A robot vacuum's bumper wraps its front half and is pushed in by up to 4 mm; this part closes it from below, keeps it from lifting off, guides it and stops it at both ends. Measured from the bumper's centre (nose toward -y) and the floor, the bumper's lower edge is at z 20 and radius 160, ending at y 7. Eight 5 mm bosses with 1.7 mm pilots face down at z 20 on radius 154.6, at 14, 44, 62 and 84 degrees each side of the nose. The chassis' rim has its underside at z 17 and, with the bumper pushed in, reaches radius 150, or 152.8 within 18 mm of the middle. Inside radius 139 the chassis hangs lower, to z 10, and at x ±17.4 to ±19.6 two skids reach forward to y -139.5. Its two 4 mm pegs hang to z 14.2 at x ±146, at y -18 at rest and -22 pushed in. Cliff sensors with 15 × 6 mm eyes look down at (0, -147) and (±115.5, -84.5) when it is pushed in, and wheel wells extend to x ±137.6 behind y -59 at rest. An 18 mm threshold must not catch; 100,000 a year.

The part has to reach under the chassis' rim and still clear the floor, so it is a flat ring segment 2.2 mm thick, from z 14.5 to 16.7. That leaves 0.3 mm under the rim. Outside radius 154 it turns up at about 37 degrees to the bumper's edge, so a threshold meets a slope, at the screw pads too. I mould it in ABS, with the parting following the upturned edge.

Eight pads rise to the bumper's bosses. Their 4.6 mm counterbores sink the screw heads and leave 2 mm under them. The pads reach radius 158.2 and are cut off flush with the slope. With a level underside at z 16.7 they would break out through it: outside radius 156.9 they would hang up to 1 mm below it, with upright faces from z 16.7 to 17.7, on which an 18 mm threshold met at a slant catches.

Two slots, 4.4 mm wide and 8 mm long, take the chassis' pegs. A 4 mm peg can move 4 mm in them, so the slots are both guide and end stops. Notches 21 mm wide, open inward and about 9 mm deep at the nose and 5 mm at the sides, keep the three cliff sensors' view free over the whole travel. The ring is cut away inside x ±138.6 beside the wheels.

The model, in CadQuery:

```python
"""Bumper strip."""

import math
import cadquery as cq

DRAFT = 0.6  # degrees, on pads, counterbores and cut ends; notches, slots, screw holes and the ring's rims are straight
SMALL_CLEAR = 2.4
SIDES = (1, -1)  # left, right
BODY_R = 160
SEAM_Y, SEAM_GAP = 8, 5  # the body's side wall ends here with the bumper pushed in; at rest the bumper ends this much before it
BUMP = 4  # the bumper's travel
BUMPER_Z = 20
STRIP_Z = 14.5
STRIP_TOP = 16.7
CLIFFS = [(0, -147, 180), (115.5, -84.5, -126), (-115.5, -84.5, -54)]  # x, y with the bumper pushed in, and the sensor's turn in degrees
CLIFF_EYE = (15, 6)
STRIP_R, STRIP_ANGLES, GUIDE_X, GUIDE_Y = 154.6, (14, 44, 62, 84), 146, -22
WELL_OUT = 137.6


def polar(radius, degrees, about=(0, 0)):
    return (about[0] + radius * math.cos(math.radians(degrees)), about[1] + radius * math.sin(math.radians(degrees)))


def round_body(profile):
    """A profile of (radius, z) revolved about the upright axis."""
    return cq.Workplane("XZ").polyline(profile).close().revolve(360, (0, 0, 0), (0, 1, 0))


def cones(d, at, start, end):
    """Drafted discs, of diameter d at start and narrower toward end."""
    height = end - start
    cone = cq.Solid.makeCone(d / 2, d / 2 - height * math.tan(math.radians(DRAFT)), height, cq.Vector(0, 0, start))
    return cq.Workplane("XY").pushPoints(at).eachpoint(lambda loc: cone.moved(loc))


STRIP_SCREWS = [polar(STRIP_R, s * a - 90) for a in STRIP_ANGLES for s in SIDES]

strip = round_body([(141.5, STRIP_Z), (154, STRIP_Z), (BODY_R, BUMPER_Z - 0.9), (BODY_R, BUMPER_Z - 0.3), (157.9, BUMPER_Z - 0.3), (153.2, STRIP_TOP), (141.5, STRIP_TOP)])

# Cut ends
end_y = SEAM_Y - SEAM_GAP + BUMP
cut_depth = BUMPER_Z - STRIP_Z + 1
strip = strip.cut(
    cq.Workplane("XY", origin=(0, end_y, BUMPER_Z))
    .rect(340, 170 - end_y, centered=(True, False))
    .extrude(-cut_depth, taper=DRAFT)
)
strip = strip.cut(
    cq.Workplane("XY", origin=(0, -60, BUMPER_Z))
    .rect(2 * (WELL_OUT + 1), 80, centered=(True, False))
    .extrude(-cut_depth, taper=DRAFT)
)

# Notches under the cliff sensors
for x, y, turn in CLIFFS:
    notch = (
        cq.Workplane("XY")
        .box(CLIFF_EYE[0] + 6, 16, STRIP_TOP - STRIP_Z, centered=(True, True, False))
        .edges("|Z")
        .fillet(2)
        .translate((0, -3.6 if x > 0 else 3.6 if x else -4.6, STRIP_Z))
        .rotate((0, 0, 0), (0, 0, 1), turn)
        .translate((x, y + (BUMP / 2 if x else 0), 0))
    )
    strip = strip.cut(notch)

# Screw pads, and slots for the chassis' guide pegs
# The pads end 0.5 inside the upturned edge, whose slope so runs on unbroken below them
pads = round_body(
    [(150, STRIP_Z + 0.5), (154, STRIP_Z + 0.5), (BODY_R, BUMPER_Z - 0.4), (BODY_R, BUMPER_Z + 1), (150, BUMPER_Z + 1)]
).intersect(cones(7.2, STRIP_SCREWS, STRIP_TOP, BUMPER_Z))
strip = strip.union(pads)
strip = strip.cut(cones(4.6, STRIP_SCREWS, STRIP_Z, BUMPER_Z - 2))
strip = strip.cut(
    cq.Workplane("XY", origin=(0, 0, STRIP_Z))
    .pushPoints(STRIP_SCREWS)
    .circle(SMALL_CLEAR / 2)
    .extrude(BUMPER_Z - STRIP_Z)
)
strip = strip.cut(
    cq.Workplane("XY", origin=(0, 0, STRIP_Z))
    .pushPoints([(s * GUIDE_X, GUIDE_Y + BUMP / 2) for s in SIDES])
    .slot2D(BUMP - 0.4 + 4.4, 4.4, 90)
    .extrude(STRIP_TOP - STRIP_Z)
)

result = strip
```
